Design the gear on a tiny motor's shaft that drives a toy's propeller. Distances run from the shaft's free end toward the motor.

The shaft is 0.8 mm thick and knurled at its end. The driven wheel is nylon: 36 teeth, module 0.25, 20° pressure angle, profile shift −0.35. It lies from 1.3 to 2.3 mm, may float 0.2 mm either way, and its axis is 5.72 mm off. We want a reduction of 3.6.

A loose gear, 2.4 mm long, runs on the same shaft between your part and the motor's nose at 5.8 mm. It needs 0.4 mm of play, and your part keeps it on. Beyond the shaft's end 3 mm is free.

Speed is 12,000 rpm and torque 0.06 N mm at most. The part goes on in one press stroke, 200,000 times a year, and must stop at the right depth by itself.

A reduction of 3.6 from 36 teeth means ten on the pinion. With so few, the flanks would be undercut, so the profile is shifted by +0.35, which also matches the wheel's −0.35.

The loose gear and its play need 2.8 mm in front of the nose, so the toothed part is 3.0 mm long. That covers the wheel with at least 0.5 mm to spare at either end of its float.

The bore is blind. A disc, 3.4 mm across and 0.9 mm thick, closes it and meets the shaft's end, so the press stroke sets the depth without a gauge. The disc also takes the injection point, clear of the teeth.

The bore is 0.79 mm, only 0.01 mm tight, as the knurl does the gripping. The wall under the teeth is 0.63 mm.

Injection-moulded acetal runs well on a nylon wheel without grease, and the tooth load is only 0.06 / 1.25 = 0.05 N.

The model, in FreeCAD:

```python
"""Motor pinion."""

import math
import FreeCAD as App
import Part
from FreeCAD import Vector

MOTOR_SHAFT_D = 0.8
GEAR_MODULE = 0.25
PINION_TEETH = 10
GEAR_SHIFT = 0.35  # plus on the pinions, minus on the wheels
PRESSURE_ANGLE = 20
BACKLASH = 0.06
PINION_ADDENDUM = 0.9  # modules: it leaves a land on the tips
MOTOR_PINION_L = 3
MOTOR_PINION_CAP = (3.4, 0.9)  # a disc that takes the sprue, and stops the pinion on the shaft's end
PINION_GRIP = 0.01  # on the knurled end of the motor's shaft
BORE_LEAD_IN = 0.1


def polar(r, a):
    return Vector(r * math.cos(a), r * math.sin(a), 0)


def gear_outline(teeth, shift):
    """Involute teeth, with a tooth on +x."""
    angle, pitch = math.radians(PRESSURE_ANGLE), GEAR_MODULE * teeth / 2
    base, root, tip = pitch * math.cos(angle), pitch + GEAR_MODULE * (shift - 1.25), pitch + GEAR_MODULE * (shift + PINION_ADDENDUM)
    involute = lambda a: math.tan(a) - a
    thickness = GEAR_MODULE * (math.pi / 2 + 2 * shift * math.tan(angle)) - BACKLASH / 2
    half = lambda r: thickness / 2 / pitch + involute(angle) - involute(math.acos(min(base / r, 1)))
    start = max(base, root + 0.05)
    radii = (start, (start + tip) / 2, tip)
    step = 2 * math.pi / teeth
    edges = []
    for i in range(teeth):
        mid = i * step
        right = [polar(r, mid - half(r)) for r in radii]
        left = [polar(r, mid + half(r)) for r in reversed(radii)]
        foot_right = polar(root, mid - half(start))
        foot_left = polar(root, mid + half(start))
        next_foot = polar(root, mid + step - half(start))
        edges += [
            Part.LineSegment(foot_right, right[0]).toShape(),
            Part.Arc(*right).toShape(),
            Part.LineSegment(right[2], left[0]).toShape(),
            Part.Arc(*left).toShape(),
            Part.LineSegment(left[2], foot_left).toShape(),
            Part.Arc(foot_left, polar(root, mid + step / 2), next_foot).toShape(),
        ]
    return Part.Face(Part.Wire(edges))


bore = MOTOR_SHAFT_D - PINION_GRIP
pinion = gear_outline(PINION_TEETH, GEAR_SHIFT).extrude(Vector(0, 0, MOTOR_PINION_L))
pinion = pinion.cut(Part.makeCylinder(bore / 2, MOTOR_PINION_L))
pinion = pinion.cut(Part.makeCone(bore / 2, bore / 2 + BORE_LEAD_IN, BORE_LEAD_IN, Vector(0, 0, MOTOR_PINION_L - BORE_LEAD_IN)))
cap = Part.makeCylinder(MOTOR_PINION_CAP[0] / 2, MOTOR_PINION_CAP[1], Vector(0, 0, -MOTOR_PINION_CAP[1]))

result = pinion.fuse(cap).removeSplitter()
Part.show(result)
```
